This panel closes the front of a robot's base, holds its distance sensors and lets in cooling air. Origin: floor under the waist axis; the front is at -y.

- Chassis top at z = 80, with M4 threads at x = ±70, y = -272. The screws go in from above.
- Corner panels join along lines in plan from (±140, -218) to (±196, -318). The face must run on from theirs: from z = 64 to 186, y = -305 in the middle, about -274 at the joints. Below and above that it leans in: at z = 20 and at z = 207 alike, to about -291 in the middle and -262 at the joints.
- A scanner looks out above z = 207.
- Three sensors at z = 163 and x = 0 and ±155, square to the face. Each has two round eyes, 10 mm across and 18 mm apart, bonded in from behind.
- A fan behind it has a 57 mm duct with a 29 mm hub.
- At least 15 mm off the floor; shoes will kick it.
- 50 a year.

Feet, gussets and sensor seats on one curved wall would need several bonded pieces if it were formed from sheet. Printed in PETG it is one piece, about 343 mm wide and 187 mm high, then sanded and painted.

The wall is 3 mm. Two feet, 6 mm thick, lie on the chassis, each between two gussets that carry a kick from the wall down to the screws. The lower edge is 20 mm off the floor, and the top stops at z = 207, under the scanner's view.

The sensor eyes sit in 10.35 mm holes, which leaves room for glue. Between them, 22 slanted slots of 4.5 by 22 mm let in air. Together they open 2,178 mm², more than the fan's free ring of 1,890 mm². The slots lie in shallow sunk fields. A groove 2 mm wide and 1.2 mm deep frames the sensor panel, and another runs across at z = 57.

The model, in CadQuery:

```python
"""Front skirt."""

import math
import cadquery as cq

CLEAR = {2.5: 2.9, 3: 3.4, 4: 4.5, 5: 5.5, 6: 6.6, 8: 9, 10: 11}  # ISO 273 medium
AXLE_Y = -20
LEFT, RIGHT = 1, -1
BASE_WALL = 3
SKIRT_ROWS = [(20, 239, -292, 262, 3.2), (40, 244, -299, 268, 3.2), (64, 249, -305, 273, 3.2), (120, 249, -305, 273, 3.2), (186, 249, -305, 273, 3.2),
              (196, 246, -299, 273, 3.2), (206, 241, -291, 273, 3.2), (239, 241, -291, 273, 3.2)]
CHASSIS_Z, CHASSIS = 70, 10
BED_Z = CHASSIS_Z + CHASSIS
SENSOR_Z = 163
SLOT_Z = (207, 236)
GRILLE, SENSOR_PANEL, KICK_SEAM_Z, GROOVE = (32, 138, 26), (344, 36), 57, (2, 1.2)  # grille: from x, to x, height; groove: width, depth
FRONT_SEAM = [(140, -218), (196, -318)]
TABS = [(-70, -272), (70, -272)]
SKIRT_FOOT = 6
SONAR_D, SONAR_PLAY, SONAR_EYES = 10, 0.35, 18
PZ = cq.Vector(0, 0, 1)


def both_sides(points):
    """A half outline and its mirror image."""
    return [*points, *((-u, *rest) for u, *rest in reversed(points))]


def section(z, half, front, back, n):
    """24 points at even steps round the outline at height z. n: 2 an ellipse, 3 full, 6 nearly square."""
    mid, halves = (front + back) / 2, []
    for high in (back - mid, front - mid):
        turns = [k * math.pi / 400 for k in range(201)]
        fine = [(half * math.cos(t) ** (2 / n), mid + high * math.sin(t) ** (2 / n), z) for t in turns]
        run = [0]
        for a, b in zip(fine, fine[1:]):
            run.append(run[-1] + math.dist(a, b))
        quarter = []
        for k in range(6):
            s = run[-1] * k / 6
            i = sum(r <= s for r in run) - 1
            a, b = cq.Vector(*fine[i]), cq.Vector(*fine[i + 1])
            quarter.append(a + (b - a) * ((s - run[i]) / (run[i + 1] - run[i])))
        halves.append([*quarter, cq.Vector(0, mid + high, z), *(cq.Vector(-p.x, p.y, z) for p in reversed(quarter))])
    return halves[0] + halves[1][-2:0:-1]


def section_wire(points):
    """The closed curve through a section's points."""
    edges = []
    for way, half in ((1, points[:13]), (-1, points[:1] + points[:11:-1])):
        ends = [cq.Vector(0, turn * way, 0) * (half[1] - half[0]).Length for turn in (1, -1)]
        edges.append(cq.Edge.makeSpline(half, tangents=ends, parameters=list(range(13)), scale=False))
    return cq.Wire.assembleEdges(edges)


def inside(grid, wall):
    """The sections moved in by the wall, square to the skin. At an open end the room runs 1 past it."""
    room = []
    for i, row in enumerate(grid):
        below, above, points = grid[max(i - 1, 0)], grid[min(i + 1, len(grid) - 1)], []
        for k, p in enumerate(row):
            up = above[k] - below[k]
            q = p - (row[(k + 1) % 24] - row[k - 1]).cross(up).normalized() * wall
            if i in (0, len(grid) - 1):
                way = 1 if i else -1
                q = q + up * ((p.z + way - q.z) / up.z)
            points.append(q)
        room.append(points)
    return room


def even(rows):
    """Rows at even steps, on curves that pass through the given ones and never overshoot them."""
    steps = [math.hypot(b[0] - a[0], max(abs(v - u) for u, v in zip(a[1:4], b[1:4]))) for a, b in zip(rows, rows[1:])]
    rates = [[(v - u) / h for u, v in zip(a, b)] for a, b, h in zip(rows, rows[1:], steps)]
    slopes = [rates[0], *([2 * p * q / (p + q) if p * q > 0 else 0 for p, q in zip(a, b)] for a, b in zip(rates, rates[1:])), rates[-1]]
    out, count = [], min(max(round(sum(steps) / 11), 20), 36)
    for i in range(count):
        s, k = i * sum(steps) / (count - 1), 0
        while k < len(steps) - 1 and s > steps[k]:
            s, k = s - steps[k], k + 1
        t, h = s / steps[k], steps[k]
        out.append([(1 + 2 * t) * (1 - t) ** 2 * a + t * (1 - t) ** 2 * h * p + t * t * (3 - 2 * t) * b + t * t * (t - 1) * h * q
                    for a, b, p, q in zip(rows[k], rows[k + 1], slopes[k], slopes[k + 1])])
    return out


def skirt_skin(wall=0.0):
    """A smooth solid up through the rows; with wall, the room inside it."""
    grid = [section(*row) for row in even(SKIRT_ROWS)]
    if wall:
        grid = inside(grid, wall)
    return cq.Workplane(obj=cq.Solid.makeLoft([section_wire(points) for points in grid]))


def front_panel(x, width, height, radius):
    """A rounded rectangle at the sensors' height, run out through the front."""
    return cq.Workplane("XZ", origin=(x, 0, SENSOR_Z)).rect(width, height).extrude(400).edges("|Y").fillet(radius)


def sonar_frames():
    """Where the ultrasonic pairs sit in this panel: z looks outward from the wall's outer face."""
    frames = []
    _, half, front, back, n = SKIRT_ROWS[3]
    mid, deep = (front + back) / 2, (back - front) / 2
    for x in (0, -155, 155):
        y = deep * (1 - (abs(x) / half) ** n) ** (1 / n)
        out = cq.Vector(math.copysign((abs(x) / half) ** (n - 1) / half, x), -(y / deep) ** (n - 1) / deep, 0)
        frames.append(cq.Plane(origin=(x, mid - y, SENSOR_Z), xDir=PZ.cross(out), normal=out))
    return frames


# the feet that lie on the chassis, each between two gussets
foot = (
    cq.Workplane("XZ")
    .polyline([(-8, 0), (70, 0), (70, 120), (-8, SKIRT_FOOT)])
    .close()
    .extrude(10, both=True)
    .cut(cq.Workplane("XY").box(90, 12, 130 - SKIRT_FOOT, centered=(False, True, False)).translate((-10, 0, SKIRT_FOOT)))
)

# what is kept stands in the room and grows into the wall
room = skirt_skin(BASE_WALL)
for x, y in TABS:
    place = cq.Plane(origin=(x, y, BED_Z), xDir=(x, y - AXLE_Y, 0), normal=(0, 0, 1))
    room = room.cut(cq.Workplane(obj=foot.val().moved(cq.Location(place))))

skirt = (
    skirt_skin()
    .cut(room)
    .cut(cq.Workplane("XY", origin=(0, 0, BED_Z)).pushPoints(TABS).circle(CLEAR[4] / 2).extrude(SKIRT_FOOT))
    .intersect(cq.Workplane("XY").polyline(both_sides(FRONT_SEAM)).close().extrude(SLOT_Z[0]))
)

# the seam round the sensors' panel, and the grilles' sunk fields
marks = front_panel(0, *SENSOR_PANEL, 6).cut(
    front_panel(0, SENSOR_PANEL[0] - 2 * GROOVE[0], SENSOR_PANEL[1] - 2 * GROOVE[0], 6 - GROOVE[0])
)
for side in (LEFT, RIGHT):
    marks = marks.union(front_panel(side * sum(GRILLE[:2]) / 2, GRILLE[1] - GRILLE[0], GRILLE[2], 2))
kick_seam = cq.Workplane("XZ", origin=(0, 0, KICK_SEAM_Z + GROOVE[0] / 2)).rect(600, GROOVE[0]).extrude(400)
skirt = skirt.cut(marks.union(kick_seam).cut(skirt_skin(GROOVE[1])))

for frame in sonar_frames():
    eyes = (
        cq.Workplane(frame)
        .workplane(offset=3)
        .pushPoints([(-SONAR_EYES / 2, 0), (SONAR_EYES / 2, 0)])
        .circle((SONAR_D + SONAR_PLAY) / 2)
        .extrude(-9)
    )
    skirt = skirt.cut(eyes)

for side in (LEFT, RIGHT):
    slots = cq.Sketch().push([(side * (40 + 9 * k), SENSOR_Z) for k in range(11)]).rect(4.5, 22, angle=side * 25)
    skirt = skirt.cut(cq.Workplane("XZ").placeSketch(slots).extrude(400))

result = skirt
```
